- A drone lands on its belly, with a mapping camera looking down through a removable plate. This part stands the camera off the plate and shades the lens.
- Plate: 1.2 thick, upper face 3.3 above the ground, with a 37 mm round opening.
- Camera: 50 × 56 underside, 28 mm lens in its middle that sticks out 3 mm.
- Four M2.5 × 12 screws come from below at (±20, ±22) from the lens axis, into threads 4 mm deep.
- The lens must stay at least 7 mm above the ground, and its view through the opening must stay free.
- Payloads weigh up to 0.4 kg; at 3 g that is 12 N.
- 200 a year.

Two limits set the height. The lens needs 7 mm over the ground, so the camera must stand at least 6.7 mm off the plate. Below 6.8 mm the screws would bottom in their threads. At 8 mm the lens sits 8.3 mm up and the screws still hold 2.8 mm of thread.

The hood is a cone with a 0.9 mm wall, which measures 1 mm level. Inside, it opens from 29 mm round the lens to 37 mm at the plate, so it meets the edge of the opening and leaves no ledge in the view.

Four posts of 5.5 mm take the screws and carry the 12 N straight into the plate. Ribs 1.2 mm wide tie them to the cone, so the whole part drops in as one piece.

It is sintered in PA12: thin walls, no tool, and no draft to spoil the posts. It is printed with the lens axis upright.

The model, in OpenSCAD:

```openscad
// Lens hood. Stands the camera off its plate. z = 0 on the plate's upper face, on the lens axis; z points up to the camera.

$fn = 96;

PAYLOAD_LENS = 28;
HOOD_D = 37;
HOOD_H = 8;
PAYLOAD_HOLES = [for (x = [-20, 20], y = [-22, 22]) [x, y]];
CLEAR = 2.9; // M2.5
eps = 0.01;

// Bosses or holes along the z of each place.
module rods(places, d, start, end) {
    for (p = places)
        translate([p[0], p[1], start])
            cylinder(d = d, h = end - start);
}

module rib(p) {
    rotate([0, 0, atan2(p[1], p[0])])
        translate([0, -1.2 / 2, 0])
            cube([norm(p), 1.2, HOOD_H]);
}

// The light's way through the hood, carried past both ends at the same slope.
module bore() {
    r1 = HOOD_D / 2;
    r2 = PAYLOAD_LENS / 2 + 0.5;
    over = eps * (r1 - r2) / HOOD_H;
    translate([0, 0, -eps])
        cylinder(r1 = r1 + over, r2 = r2 - over, h = HOOD_H + 2 * eps);
}

difference() {
    union() {
        cylinder(r1 = HOOD_D / 2 + 1, r2 = PAYLOAD_LENS / 2 + 1.5, h = HOOD_H);
        for (p = PAYLOAD_HOLES)
            rib(p);
        rods(PAYLOAD_HOLES, 5.5, 0, HOOD_H);
    }
    rods(PAYLOAD_HOLES, CLEAR, -eps, HOOD_H + eps);
    bore();
}
```
